This elbow of a robot arm hangs on one reducer and carries the forearm's roll drive. Datum: the swing axis and the reducer's output face, 110 mm across with ten M8 threads and two 8 mm dowel holes on 76 mm. It passes 412 N·m, and 2,060 in an emergency stop. The reducer's motor (95 mm spigot, 112 mm flange) sits coaxially 40 mm behind that face.

The roll axis runs forward, 250 mm above the swing axis and 73 mm behind the face. Its bearing, 165 × 22 mm, ends 213 mm ahead; a sealing ring in a 167 mm bore closes the grease room behind it, and a lip seal, 130 × 12 mm, ahead of it. An upright pinion cartridge, 50 mm across, stands 165 mm ahead and 105 mm behind the face, its motor 51 mm nearer the swing axis. A 28 mm stop post, 105 mm from the swing axis and 25° up, pushes with up to 18 kN. Low mass matters; the booth is dusty. Yearly need: 3,000.

Low mass points to aluminium, and the crossing rooms for bearing, pinion and motors to a sand casting in a split core pack. It is A356, treated to T6 and milled from six sides.

The bearing seat and the 167 mm bore are cut from behind in one direction, so the bearing, gear and sealing ring all enter from the rear. The front keeps only a seal's seat.

The wall on the reducer is 18 mm thick and has a recess that centres on the output's rim. Two 8 mm dowels help the ten screws. They stand in radial slots 10 mm long, so they can't fight the rim. Without any friction an emergency stop would put 2,060 / 0.076 = 27 kN on each. In a round hole that would be 212 MPa over 8 × 16 mm. But a slot's straight flank meets the dowel only along a line and would dent, so the screws' grip must carry most of it. Ten screws of class 12.9, at 27 kN each and a friction of 0.15, hold 10 × 27,000 × 0.15 × 0.038 = 1,540 N·m. The other 520 put 7 kN on each dowel, which dents the flank by a few hundredths of a millimetre at most. The screws' heads stand on a steel ring 4 mm thick; on the bare alloy they would press with 27,000 / 69 = 390 MPa, sink in and lose their grip.

The stop post has a socket 30 mm deep in a part of the wall that is 41 mm thick.

CAD program (FreeCAD, mm):

```python
"""Elbow casing. The swing axis, J3, is the y axis; x runs forward and z up.
The reducer's output face lies at y = -73, and the roll axis, J4, at y = 0 and z = 250."""

import math
import FreeCAD as App
import Part
from FreeCAD import Vector


def polar(r, angle, at=(0, 0)):
    return at[0] + r * math.cos(math.radians(angle)), at[1] + r * math.sin(math.radians(angle))


def bolt_circle(pcd, count, start=0.0, at=(0, 0)):
    return [polar(pcd / 2, start + 360 * k / count, at) for k in range(count)]


def grid(us, vs):
    return [(u, v) for u in us for v in vs]


def both(half):
    return -half, half


ELBOW_OFFSET = 250
STOCK = 2.5  # on cast faces that are machined
LEAD_IN = 0.5
SLOT_TRAVEL = 2  # a dowel that only clocks a piece stands in a slot this much longer than wide, which points at what centres the piece
RAMP, RAMP_ANGLE = 2.5, 20  # the lead-in that an O-ring or a seal's lip rides up
MARK = 2  # width of the witness marks, which line up across a joint at its zero
PITCH = {3: 0.5, 4: 0.7, 5: 0.8, 6: 1.0, 8: 1.25, 10: 1.5, 12: 1.75, 16: 2.0}
TAP_DRILL = {3: 2.5, 4: 3.3, 5: 4.2, 6: 5.0, 8: 6.8, 10: 8.5, 12: 10.2, 16: 14.0}
CLEAR = {4: 4.5, 5: 5.5, 6: 6.6, 8: 9, 10: 11, 12: 13.5, 16: 18}
ELBOW_MOTOR_SPIGOT, ELBOW_MOTOR_PCD = 95, 130
J4_SPUR_CENTRES = 1 * (24 + 78) / 2  # module 1, 24 and 78 teeth
TAPER_BEARING_WIDTH = 15
J4_BEARING_OUTSIDE, J4_BEARING_WIDTH = 165, 22
J3_SEAL_BORE = 110
J4_SEAL_OUTSIDE, J4_SEAL_WIDTH = 130, 12
CORD, GROOVE = 3, (2.4, 4)  # O-rings, and their groove's depth and width: squeezed 20%, filled 74%
FACE_RINGS = {"J3 motor": 100, "Carrier": 95}  # bores of the O-rings that lie in a face
PILOT = 3
CLAMP_PITCH = 30
J3_BUFFER_SHANK, J3_BUFFER_SOCKET = 28, 30
J3_CARRIER_SCREWS = bolt_circle(76, 10)
J3_DOWELS = bolt_circle(76, 2, 90)
J3_STOP_R = 105
J3_STOP = polar(J3_STOP_R, 25)
CHEEK, J3_FLOOR, J3_MOTOR_Y = -76, -55, -33
J4_AXIS = (0, ELBOW_OFFSET)
J4_BACK, J4_CREASE, J4_RIM, J4_FRONT = 97, 187, 226, 236
J4_SEAT = 213
LINER_SEAT = 136
LINER_D = 190
J4_ROOM = 167
LINER_SCREWS = bolt_circle(179, 6)
J4_OUTER_SCREWS = bolt_circle(148, 10)
BACK_SCREWS = bolt_circle(204, 8, 22.5)
ELBOW_DECK = 108
DECK_PADS = grid((-50, 28), (-40, 110))
GEARBOX_FLOOR, GEARBOX_ROOF, GEARBOX_FRONT, GEARBOX_SIDES = 82, 122, 214, (-45, 112)
J4_PINION_AT = (165, 32)
J4_MOTOR_AT = (J4_PINION_AT[0] - J4_SPUR_CENTRES, J4_PINION_AT[1])
J4_PLATE_SCREWS = [(203, -8), (203, 72), (150, 86), (84, 86), (164, -18)]
J4_PLATE_DOWELS = [(186, -20), (116, 86)]
J4_RETAINER = 50
J4_RETAINER_SCREWS = bolt_circle(62, 4, 45)
TAPER_TOP = GEARBOX_ROOF + 2 * TAPER_BEARING_WIDTH + 4  # the shoulder between the cups is 4 wide
LEAD_HOLE, PLUG_TIE, CHEEK_BACK = (114, -21), (114, 70), J3_MOTOR_Y - 2
ELBOW_COVER_SCREWS = grid((-28, 96), (104,))
ELBOW_SIDE_SCREW = (150, 104)
ELBOW_CLAMP = (158, 58)
J4_PLUG = (165, -20)
J3_INLET, J3_INLET_SEAT = (24, -47), -80  # grease goes in on the motor's side of the reducer, and out at the upper arm's head
J4_MARK = -20  # y of the marks on the casing and on the forearm's flat
AXES = {"X": Vector(1, 0, 0), "Y": Vector(0, 1, 0), "Z": Vector(0, 0, 1)}
ACROSS = {"X": Vector(0, 1, 0), "Y": Vector(1, 0, 0), "Z": Vector(1, 0, 0)}  # the first direction of a sketch
PLANES = {"X": "+X", "Y": "-Y", "Z": "+Z"}  # the side from which a sketch is seen


def normal(side):
    return AXES[side[1]] * (1 if side[0] == "+" else -1)


def on(side, level, at=(0, 0)):
    """The place at a point of that side, its z pointing out."""
    u, v = at
    point = {"X": Vector(level, u, v), "Y": Vector(u, level, v), "Z": Vector(u, v, level)}[side[1]]
    across, out = ACROSS[side[1]], normal(side)
    return App.Placement(point, App.Rotation(across, out.cross(across), out))


def laid(axis, level, sketch):
    return sketch.transformed(on(PLANES[axis], level).toMatrix())


def outline(corners):
    """A polygon; a third number rounds that corner."""
    points = [Vector(c[0], c[1], 0) for c in corners]
    turns = []
    for k, corner in enumerate(corners):
        at = points[k]
        radius = corner[2] if len(corner) > 2 else 0
        if not radius:
            turns.append([at])
            continue
        back = (points[k - 1] - at).normalize()
        ahead = (points[(k + 1) % len(points)] - at).normalize()
        half = back.getAngle(ahead) / 2
        reach = radius / math.tan(half)
        middle = at + (back + ahead).normalize() * (radius / math.sin(half) - radius)
        turns.append([at + back * reach, middle, at + ahead * reach])
    edges = []
    for turn, following in zip(turns, turns[1:] + turns[:1]):
        if len(turn) == 3:
            edges.append(Part.Arc(*turn).toShape())
        edges.append(Part.LineSegment(turn[-1], following[0]).toShape())
    return Part.Face(Part.Wire(edges))


def oblong(us, vs, radius=0):
    return outline([(us[0], vs[0], radius), (us[1], vs[0], radius), (us[1], vs[1], radius), (us[0], vs[1], radius)])


def around(points, margin, radius=0):
    us, vs = zip(*points)
    return oblong((min(us) - margin, max(us) + margin), (min(vs) - margin, max(vs) + margin), radius)


def slot(length, width, at=(0, 0), angle=0):
    h, r = (length - width) / 2, width / 2
    wire = Part.Wire([
        Part.LineSegment(Vector(-h, -r, 0), Vector(h, -r, 0)).toShape(),
        Part.Arc(Vector(h, -r, 0), Vector(h + r, 0, 0), Vector(h, r, 0)).toShape(),
        Part.LineSegment(Vector(h, r, 0), Vector(-h, r, 0)).toShape(),
        Part.Arc(Vector(-h, r, 0), Vector(-h - r, 0, 0), Vector(-h, -r, 0)).toShape(),
    ])
    place = App.Placement(Vector(at[0], at[1], 0), App.Rotation(Vector(0, 0, 1), angle))
    return Part.Face(wire).transformed(place.toMatrix())


def octagon(wide, high, flat, at=(0, 0), radius=4):
    quarter = [(wide, flat), (flat, high)]
    half = quarter + [(-u, v) for u, v in quarter[::-1]]
    return outline([(at[0] + u, at[1] + v, radius) for u, v in half + [(-u, -v) for u, v in half]])


def pad(axis, sketch, start, end):
    return laid(axis, start, sketch).extrude(AXES[axis] * (end - start))


def blend(axis, stations):
    return Part.makeLoft([laid(axis, level, sketch).OuterWire for level, sketch in stations], True, True)


def spun(profile, side="+Z", level=0, at=(0, 0)):
    """A profile of (radius, station) revolved about the normal of that side through at."""
    solid = laid("Y", 0, outline(profile)).revolve(Vector(0, 0, 0), Vector(0, 0, 1), 360)
    return solid.transformed(on(side, level, at).toMatrix())


def sink(side, level, points, profile):
    """A round hollow, given as (radius, depth), at each point."""
    return Part.Compound([spun([(0, 0), *[(r, -depth) for r, depth in profile]], side, level, p) for p in points])


def outward(side, level, by):
    return level + by * (1 if side[0] == "+" else -1)


def faced(side, level, sketch, stock=STOCK + 1):
    """An open face, milled flat."""
    return pad(side[1], sketch, level, outward(side, level, stock))


def pocket(side, floor, sketch, height):
    return pad(side[1], sketch, floor, outward(side, floor, height))


def ramp_rise(length=RAMP):
    return length * math.tan(math.radians(RAMP_ANGLE))


def bored(side, level, points, d, depth, fit=False, ramp=False):
    """A flat-bottomed bore. A fit is H7 and has a lead-in, or a ramp if an O-ring enters it."""
    mouth = [(d / 2 + ramp_rise(), 0), (d / 2, RAMP)] if ramp else [(d / 2 + LEAD_IN, 0), (d / 2, LEAD_IN)] if fit else [(d / 2, 0)]
    return sink(side, level, points, [*mouth, (d / 2, depth), (0, depth)])


def marked(side, level, start, end, depth=1):
    """A witness mark."""
    du, dv = end[0] - start[0], end[1] - start[1]
    groove = slot(math.hypot(du, dv) + MARK, MARK, (start[0] + du / 2, start[1] + dv / 2), math.degrees(math.atan2(dv, du)))
    return pad(side[1], groove, level, outward(side, level, -depth))


def grooved(side, level, at, ring):
    """The groove of an O-ring in a face."""
    (depth, width), d = GROOVE, FACE_RINGS[ring] + CORD
    inside, outside = (d - width) / 2, (d + width) / 2
    return spun([(inside, -depth), (outside, -depth), (outside, 0), (inside, 0)], side, level, at)


def point_of(d):
    return d / 2 / math.tan(math.radians(70))  # a 140 degree carbide drill


def drilled(side, level, points, d, depth):
    """Holes through a wall that is depth thick."""
    return sink(side, level, points, [(d / 2, 0), (d / 2, depth + 0.5), (0, depth + 0.5 + point_of(d))])


def tapped(side, level, points, size, depth, through=False):
    core, depth = TAP_DRILL[size], depth + 2 * PITCH[size] * through
    deep = depth + PITCH[size] * (0.5 if through else 2.5)
    return sink(side, level, points, [(size / 2, 0), (size / 2, depth), (core / 2, depth), (core / 2, deep), (0, deep + point_of(core))])


def reamed(side, level, points, d, depth):
    core, deep = round(d - 0.2, 1), depth + 1
    return sink(side, level, points, [(d / 2, 0), (d / 2, depth), (core / 2, depth), (core / 2, deep), (0, deep + point_of(core))])


def slotted(side, level, at, toward, d, depth):
    """A slot of width H7 for a dowel, which is free in it only toward the other fit."""
    sketch = slot(d + SLOT_TRAVEL, d, at, math.degrees(math.atan2(toward[1] - at[1], toward[0] - at[0])))
    return pad(side[1], sketch, level, outward(side, level, -depth))


def shifted(points, by):
    return [(u + by[0], v + by[1]) for u, v in points]


def elbow_casing_skin():
    back, (near, far) = J4_BACK - STOCK, GEARBOX_SIDES
    head = blend("X", [(back, octagon(103, 108, 42, J4_AXIS)), (J4_CREASE, octagon(103, 108, 42, J4_AXIS)), *[(x, octagon(85, 87, 35, J4_AXIS)) for x in (J4_RIM, J4_FRONT + STOCK)]])
    skin = head.fuse([
        pad("X", outline([(-103, 225), (-103, 122, 10), (-70, 84), (60, 84), (103, 150), (103, 225)]), back, J4_CREASE),  # flanks
        pad("Y", outline([(-86, 80, 10), (-86, -36, 50), (-36, -82, 50), (92, -82, 24), (178, 14, 20), (178, 100), (60, 100)]), CHEEK - STOCK, CHEEK_BACK),
        pad("Y", around([(0, 0)], 60, 12), J3_MOTOR_Y - 4, J3_MOTOR_Y + STOCK),  # J3 motor seat
        pad("X", outline([(CHEEK + 1, 70), (CHEEK + 1, 82), (-52, ELBOW_DECK, 8), (140, ELBOW_DECK, 8), (140, 84, 3), (131, 84, 3), (131, ELBOW_DECK - 9, 4), (-36, ELBOW_DECK - 9, 6), (-36, 70)]), -84, back + 5),
        pad("Z", oblong((70, GEARBOX_FRONT), (near, far), 8), GEARBOX_FLOOR - STOCK, GEARBOX_ROOF + 9),
        pad("Z", oblong((150, GEARBOX_FRONT), (near, far), 8), GEARBOX_ROOF, 168),
        pad("X", oblong((34, 104), (132, 166), 5), GEARBOX_FRONT - 5, GEARBOX_FRONT + 16),  # a spare pad on the front, left as cast and without threads
        *[spun([(0, ELBOW_DECK - 15), (11, ELBOW_DECK - 15), (11, ELBOW_DECK + 4 + STOCK), (0, ELBOW_DECK + 4 + STOCK)], "+Z", 0, p) for p in DECK_PADS],
        pad("Y", oblong((103, 123), (128, 170), 5), -106, -100),
        blend("X", [(48, oblong((-66, -50), (99, 106), 2)), (back + 2, oblong((-100, -50), (116, 140), 4))]),  # a rib from the deck to the flank
    ]).removeSplitter()
    return skin.cut(blend("Y", [(-104, oblong((129, 169), (118, 210), 5)), (-72, oblong((131, 167), (124, 178), 5))]))


def elbow_casing_room():
    room = spun([(0, 80), (92, 80), (92, LINER_SEAT - 3), (79, LINER_SEAT - 3), (79, J4_SEAT - 3), (57, J4_SEAT - 3), (57, 250), (0, 250)], "+X", 0, J4_AXIS)
    return room.fuse([
        spun([(0, -90), (16, -90), (16, J3_FLOOR + 3), (44, J3_FLOOR + 3), (44, -20), (0, -20)], "+Y"),
        spun([(0, 70), (39, 70), (39, GEARBOX_ROOF - 3), (15, GEARBOX_ROOF - 3), (15, 195), (0, 195)], "+Z", 0, J4_PINION_AT),  # passes the pinion's teeth, 26 across
        pad("Z", slot(70, 34, (J4_MOTOR_AT[0] + 18, J4_MOTOR_AT[1])), 70, GEARBOX_ROOF - 3),
        pad("Z", around([LEAD_HOLE], 12, 8), 70, 190),
        pad("Y", outline([(72, -70, 6), (87, -70, 8), (160, 12, 6), (72, 12, 6)]), CHEEK + 14, J3_MOTOR_Y),
        pad("Y", oblong((108, 200), (133, 158), 8), 64, 120),
        pad("X", oblong((-62, -18), (102, 150), 10), 104, 180),
    ]).removeSplitter()


j4, middle = [J4_AXIS], [(0, 0)]
casing = elbow_casing_skin().cut(elbow_casing_room())
for cutter in [
    pocket("-Y", CHEEK, outline([(-100, -96, 12), (192, -96, 12), (192, 86, 12), (88, 86, 4), (88, 104, 12), (-100, 104, 12)]), STOCK + 1),
    bored("-Y", CHEEK, middle, J3_SEAL_BORE, PILOT, fit=True),
    bored("-Y", CHEEK + PILOT, middle, 40, 22),
    grooved("-Y", CHEEK + PILOT, (0, 0), "Carrier"),
    drilled("-Y", CHEEK + PILOT, J3_CARRIER_SCREWS, CLEAR[8], 22),
    *[slotted("-Y", CHEEK + PILOT, at, (0, 0), 8, J3_FLOOR - CHEEK - PILOT + 0.5) for at in J3_DOWELS],
    bored("-Y", CHEEK, [J3_STOP], J3_BUFFER_SHANK, J3_BUFFER_SOCKET, fit=True),
    tapped("-Y", CHEEK + J3_BUFFER_SOCKET, [J3_STOP], 6, CHEEK_BACK - CHEEK - J3_BUFFER_SOCKET, through=True),
    tapped("-Y", CHEEK, [(112, -2)], 6, 14, through=True),  # for a hose clip
    marked("-Y", CHEEK, (0, -70), (0, -82), 2),
    tapped("-Y", CHEEK, shifted(grid((0,), both(CLAMP_PITCH / 2)), ELBOW_CLAMP), 6, 12),
    tapped("-Y", -106, grid((113,), (139, 159)), 6, 8),  # equipment pad on the reducer's side: two M6, 8 deep
    pocket("+Y", J3_MOTOR_Y, around(middle, 64, 12), STOCK + 1),
    bored("+Y", J3_MOTOR_Y, middle, ELBOW_MOTOR_SPIGOT, J3_MOTOR_Y - J3_FLOOR, fit=True),
    grooved("+Y", J3_MOTOR_Y, (0, 0), "J3 motor"),
    tapped("+Y", J3_MOTOR_Y, bolt_circle(ELBOW_MOTOR_PCD, 4, 45), 8, 17),
    tapped("+Y", CHEEK_BACK, [PLUG_TIE], 5, 10),
    pocket("-X", J4_BACK, oblong(both(116), (ELBOW_OFFSET - 106, ELBOW_OFFSET + 120), 12), STOCK + 1),
    bored("-X", J4_BACK, j4, LINER_D + 1, LINER_SEAT - J4_BACK),
    bored("-X", LINER_SEAT, j4, J4_ROOM, J4_SEAT - J4_BEARING_WIDTH - LINER_SEAT, fit=True, ramp=True),
    bored("-X", J4_SEAT - J4_BEARING_WIDTH, j4, J4_BEARING_OUTSIDE, J4_BEARING_WIDTH, fit=True),
    tapped("-X", J4_BACK, shifted(BACK_SCREWS, J4_AXIS), 5, 12),
    tapped("-X", LINER_SEAT, shifted(LINER_SCREWS, J4_AXIS), 5, 12),
    tapped("-X", J4_SEAT, shifted(J4_OUTER_SCREWS, J4_AXIS), 5, 10),
    faced("+X", J4_FRONT, oblong(both(88), (ELBOW_OFFSET - 88, ELBOW_OFFSET + 88))),
    bored("+X", J4_FRONT, j4, J4_SEAL_OUTSIDE, J4_SEAL_WIDTH, fit=True),
    bored("+X", J4_FRONT - J4_SEAL_WIDTH, j4, 126, 15),
    marked("+X", J4_FRONT, (J4_MARK, ELBOW_OFFSET + 67), (J4_MARK, ELBOW_OFFSET + 80)),
    pocket("-Z", GEARBOX_FLOOR, outline([(58, -14, 12), (150, -14, 4), (150, -32, 12), (228, -32, 12), (228, 126, 12), (58, 126, 12)]), STOCK + 1),
    bored("-Z", GEARBOX_FLOOR, [J4_PINION_AT], 84, GEARBOX_ROOF - GEARBOX_FLOOR),
    bored("-Z", GEARBOX_ROOF, [J4_PINION_AT], J4_RETAINER, TAPER_TOP + 1 - GEARBOX_ROOF, fit=True),
    bored("-Z", J3_INLET_SEAT - 2, [J3_INLET], 16, 2),
    tapped("-Z", J3_INLET_SEAT, [J3_INLET], 8, 12),
    drilled("-Z", J3_INLET_SEAT + 12, [J3_INLET], TAP_DRILL[8], 30),
    reamed("-Z", GEARBOX_FLOOR, J4_PLATE_DOWELS, 5, 8),
    tapped("-Z", GEARBOX_FLOOR, J4_PLATE_SCREWS, 6, 12),
    tapped("-Z", GEARBOX_ROOF, shifted(J4_RETAINER_SCREWS, J4_PINION_AT), 5, 12),
    bored("+Z", ELBOW_DECK + 4 + STOCK, DECK_PADS, 26, STOCK),
    tapped("+Z", ELBOW_DECK + 4, DECK_PADS, 6, 8),
    tapped("+Z", ELBOW_OFFSET + 108, [J4_PLUG], 6, 28, through=True),
    tapped("+X", GEARBOX_FRONT, ELBOW_COVER_SCREWS, 5, 12),
    tapped("+Y", GEARBOX_SIDES[1], [ELBOW_SIDE_SCREW], 5, 12),
]:
    casing = casing.cut(cutter)

result = casing.removeSplitter()
Part.show(result)
```
